Two battery packs ride side by side on a drone's tank and are changed after every flight. Each is 206 mm long, 91 mm wide and 2.85 kg, and a 14 mm lane runs between them. From the centre of the packs, the tank offers M5 threads at 80 mm sideways and 114 mm fore and aft, in inserts that stand 2 mm above its flat top. Two straps, 20 mm wide and 1.5 mm thick, go round packs and carrier at 55 mm fore and aft, where the packs rest on mats 40 mm wide. Under each strap the tank's top has a groove, 4 mm deep and about 40 mm wide at its mouth. Leads from above pass a grommet for a 16 mm hole in a 2 mm sheet, 155 mm forward on the centre line. The packs get warm, and a hard landing presses them down with about 470 N. Spray and rinse water reach the carrier; 200 are needed a year.

All the interfaces lie in one plane, so a flat sheet will do, cut by laser without bends or tools. I use 2 mm 6061, the thickness that the grommet asks for.

The plate is 212 x 248 mm. Its length puts the four 5.5 mm screw holes beyond the packs' ends, so the screw heads stay clear of the seated packs. Its width leaves about 5 mm of metal outside the strap slots. These slots are 24 x 4 mm and lie right at the packs' flanks, so the straps pull straight down.

Under each pack, eight slanted slots of 66 x 7 mm let air in and water out where the mats leave them open, with about 10 mm of metal between them.

A 28 mm tongue at the front carries the 16 mm hole for the leads. In a hard landing the sheet may sag, but between the grooves the tank's top is 2 mm below and backs it.

CAD program (build123d, mm):

```python
"""Battery plate. Its origin is under the centre of the packs, and forward is -y."""

from build123d import *

CLEAR = {3: 3.4, 4: 4.5, 5: 5.5, 6: 6.6}
LEAD_WAY_D = 16
PACK_SIZE, PACK_Y = (91, 206, 65), -22
LANE_W = 14
PACK_X = (PACK_SIZE[0] + LANE_W) / 2
GUIDE_Y, GUIDE_W = -177, 28  # the tongue that holds the leads; GUIDE_Y and PACK_Y count from the drone's centre
TRAY_W, TRAY_L, TRAY_T = 212, 248, 2
TRAY_SCREWS = [(x, y) for x in (-80, 80) for y in (-114, 114)]
STRAP_W, STRAP_T, STRAP_Y = 20, 1.5, 55

with BuildPart() as plate:
    with BuildSketch():
        RectangleRounded(TRAY_W, TRAY_L, 14)
        SlotCenterPoint((0, -TRAY_L / 2), (0, GUIDE_Y - PACK_Y), GUIDE_W)
        with Locations((0, GUIDE_Y - PACK_Y)):
            Circle(LEAD_WAY_D / 2, mode=Mode.SUBTRACT)
        with Locations(*TRAY_SCREWS):
            Circle(CLEAR[5] / 2, mode=Mode.SUBTRACT)
        with GridLocations(2 * PACK_SIZE[0] + LANE_W + STRAP_T, 2 * STRAP_Y, 2, 2):
            SlotCenterToCenter(STRAP_W, 4, rotation=90, mode=Mode.SUBTRACT)
        for side in (-1, 1):  # cooling slots
            with Locations((side * PACK_X, 0)), GridLocations(0, 20, 1, 8):
                SlotOverall(66, 7, rotation=side * 30, mode=Mode.SUBTRACT)
    extrude(amount=TRAY_T)

result = plate.part
```
